The rotating shank of a gripper ends inside a cavity 32 mm across, and one part there must take its drive, end its turn and keep it from sliding forward out of its bearings. From the shank's end face, 15 mm across, the rear bearing's inner ring (15 bore, 17.2 over its land) starts 1 mm ahead; a driving fork with a 4.1 mm slot, 3.4 to 9.5 mm from the axis, is open from 4.6 to 8.9 mm behind. The cavity's floor, round the bearing, lies 0.7 mm ahead, and a plastic tray roofs the cavity 10.7 mm above the axis. Two M4 stop bolts point down at x = ±12.25, 1.9 mm behind the face, with tips 2 mm above the axis at ±90°. The shank offers three M3 threads, evenly spaced on a 10 mm circle, and midway between two of them a 3 mm pin 5.2 mm off the axis, standing out 2.6 mm. At mid-turn this pin and the fork's slot both lie straight below the axis. Torque reaches 0.64 N m, with a blow at each end of every turn; 2,000 a year.

Three jobs meet in one milled disc of 20 mm. Static loads are small: 0.64 N m gives 52 N at a stop bolt and 91 N at the fork. Repeated blows decide the material, so it is 42CrMo4, hardened and tempered.

An ear 4 mm wide reaches out to 14.6 mm and meets the bolts with its flanks. Its 1 mm root radii spread the shock into the disc. They end 10.6 mm from the axis, just short of the bolts' flat tips, which start at 10.7 mm. Radii of 1.5 mm would run out to 10.95 mm, and a tip's edge would strike the radius, 0.02 mm proud of the flank. On the rear, a 4 mm square dog enters the fork; its end is chamfered by 0.5 mm to find the slot.

On the front, a ring of 17 mm outside and 15.1 mm bore fits round the shank's end and stands behind the bearing's inner ring. It is 0.95 mm long, ground to the measured stack, and leaves 0.05 mm of float, so the three sunk screws clamp the shank and never the bearings. The pin's hole fixes the angle.

The model, in CadQuery:

```python
"""Stopper lever."""

import math
import cadquery as cq

DRILL_POINT = 140
MOUTH = 0.2  # chamfer at the mouth of a tapped or reamed hole
M3_CLEAR, M3_SINK = 3.4, 5.8
PIN_ROOM = 0.6
REAR_BEARING_AT = 12.8
STOPPER_AT = 11.8
DISC_D, DISC_REAR, DISC_FRONT, DISC_RING_D, DISC_RING_BORE = 20, -4, 0.4, 17, 15.1
END_FLOAT = 0.05  # the lever's ring is ground to the measured stack of body, bearings and shank, so that the screws never squeeze the bearings
DISC_RING_L = REAR_BEARING_AT - STOPPER_AT - END_FLOAT
EAR_W, EAR_R, EAR_ROOT = 4, 14.6, 1  # the root radii end short of the stop bolts' flat tips
DOG_W, DOG_IN, DOG_OUT, DOG_END, DOG_LEAD = 4, 5, 9, -8.4, 0.5  # dog and fork are both chamfered, and find each other from 7 degrees apart
STOPPER_CIRCLE = 10
STOPPER_SEAT = -1.3
CLOCK_PIN_L = 6
CLOCK_PIN_Y = -5.2
CLOCK_PIN_IN = 3.4
CLOCK_HOLE = 3.03


def point_length(d):
    return d / 2 / math.tan(math.radians(DRILL_POINT / 2))


def drilled(d, depth, mouth):
    """A blind hole down from z = 0, with the drill's point."""
    return (
        cq.Workplane("XZ")
        .polyline([(0, 0), (d / 2 + mouth, 0), (d / 2, -mouth), (d / 2, -depth), (0, -depth - point_length(d))])
        .close()
        .revolve(360, (0, 0), (0, 1))
    )


rear = cq.Workplane("XY", origin=(0, 0, DISC_REAR))

ear = rear.center(0, -EAR_R / 2).rect(EAR_W, EAR_R).extrude(DISC_FRONT - DISC_REAR)
disc = (
    rear.circle(DISC_D / 2)
    .extrude(DISC_FRONT - DISC_REAR)
    .union(ear)
    .edges("|Z")
    .edges(cq.selectors.BoxSelector((-EAR_W, -DISC_D / 2, DISC_REAR), (EAR_W, -1, DISC_FRONT)))
    .fillet(EAR_ROOT)
)

ring = cq.Workplane("XY").circle(DISC_RING_D / 2).extrude(DISC_RING_L)  # stands behind the rear bearing's inner ring
bore = cq.Workplane("XY").circle(DISC_RING_BORE / 2).extrude(DISC_RING_L)

dog = (
    rear.center(0, -(DOG_IN + DOG_OUT) / 2)
    .rect(DOG_W, DOG_OUT - DOG_IN)
    .extrude(DOG_END - DISC_REAR)
    .faces("<Z")
    .edges()
    .chamfer(DOG_LEAD)
)

lever = disc.union(ring).cut(bore).union(dog)

# stopper screws, sunk from the rear
lever = (
    lever.copyWorkplane(cq.Workplane(cq.Plane((0, 0, DISC_REAR), (1, 0, 0), (0, 0, -1))))
    .polarArray(STOPPER_CIRCLE / 2, 30, 360, 3)
    .cboreHole(M3_CLEAR, M3_SINK, STOPPER_SEAT - DISC_REAR, -DISC_REAR)
)

clock_hole = drilled(CLOCK_HOLE, CLOCK_PIN_L - CLOCK_PIN_IN + PIN_ROOM, MOUTH)
lever = lever.cut(clock_hole.translate((0, CLOCK_PIN_Y, 0)))

result = lever
```
